All cables of a machine tending arm enter through one removable panel, which closes a 160 × 126 mm window in the base against coolant mist; 200 are made a year. From the window's middle, x to the left as seen from outside and y down, ten M5 threads lie at x ±30 and ±90, y ±73, and at x ±90, y 0. Outside, the panel carries a heavy connector at (14, −30) with M4 screws at ±65 and ±16 mm from its middle and a body of 112 × 34 mm passing through, and a battery box at (18, 36) with M4 screws at ±46 mm and a socket at (52, 28); inside, it carries a circuit board with M3 screws at x −67 and 35, y 23 and 55, a cable bracket with M4 screws at x −68, y −32 and 4, and an earth screw at (62, 4). Pulling the plug is its only real load.

Everything hangs on this plate and nobody can reach a nut behind it once it is fitted, so its thickness follows from the threads. In 4.76 mm of S235 an M4 thread has nearly seven turns and an M3 more than nine. All small screws are therefore tapped straight into the plate. Thinner sheet would need inserts or weld nuts.

The plate is 200 × 166 mm with 10 mm corners. That leaves a land of 20 mm round the window for a gasket. Ten 5.5 mm holes, no more than 73 mm apart, press it evenly.

The laser cuts the outline, these holes, a 114 × 36 mm opening for the connector's body, and a 14 × 11 mm one for the battery's socket. Drilling and tapping the threads is the only second operation, and there are no bends. The plate is painted; the earth terminal must stay on bare metal.

The model, in CadQuery:

```python
"""Connector panel."""

import cadquery as cq

M3, M4 = 3, 4
M5_CLEAR = 5.5  # ISO 273
PANEL_W = 200
PANEL_H = 166
PANEL_T = 4.76
CONNECTOR_AT, BATTERY_AT = (14, -30), (18, 36)
CONNECTOR_W = 120
CONNECTOR_H = 44
BATTERY_SOCKET = (34, -8)
BOARD_AT = (-16, 39)
PANEL_BRACKET_AT, PANEL_EARTH = (-68, -14), (62, 4)


def plate(w, h, r, u=0, v=0):
    """A rounded plate as thick as the panel, with its top at z = 0."""
    return cq.Workplane("XY").center(u, v).rect(w, h).extrude(-PANEL_T).edges("|Z").fillet(r)


opening = plate(CONNECTOR_W - 6, CONNECTOR_H - 8, 2, *CONNECTOR_AT)
socket = plate(14, 11, 2, BATTERY_AT[0] + BATTERY_SOCKET[0], BATTERY_AT[1] + BATTERY_SOCKET[1])
blank = plate(PANEL_W, PANEL_H, 10).cut(opening).cut(socket)

# panel bolts
blank = (
    blank.faces(">Z").workplane(origin=(0, 0, 0))
    .rarray(60, 146, 4, 2).hole(M5_CLEAR)
    .faces(">Z").workplane(origin=(0, 0, 0))
    .pushPoints([(-90, 0), (90, 0)]).hole(M5_CLEAR)
)

# tapped holes: connector, battery, board, bracket and earth
result = (
    blank.faces(">Z").workplane(origin=(*CONNECTOR_AT, 0))
    .rarray(130, 32, 2, 2).hole(M4)
    .faces(">Z").workplane(origin=(*BATTERY_AT, 0))
    .pushPoints([(-46, 0), (46, 0)]).hole(M4)
    .faces(">Z").workplane(origin=(*BOARD_AT, 0))
    .rarray(102, 32, 2, 2).hole(M3)
    .faces(">Z").workplane(origin=(*PANEL_BRACKET_AT, 0))
    .pushPoints([(0, -18), (0, 18)]).hole(M4)
    .faces(">Z").workplane(origin=(*PANEL_EARTH, 0))
    .hole(M4)
)
```
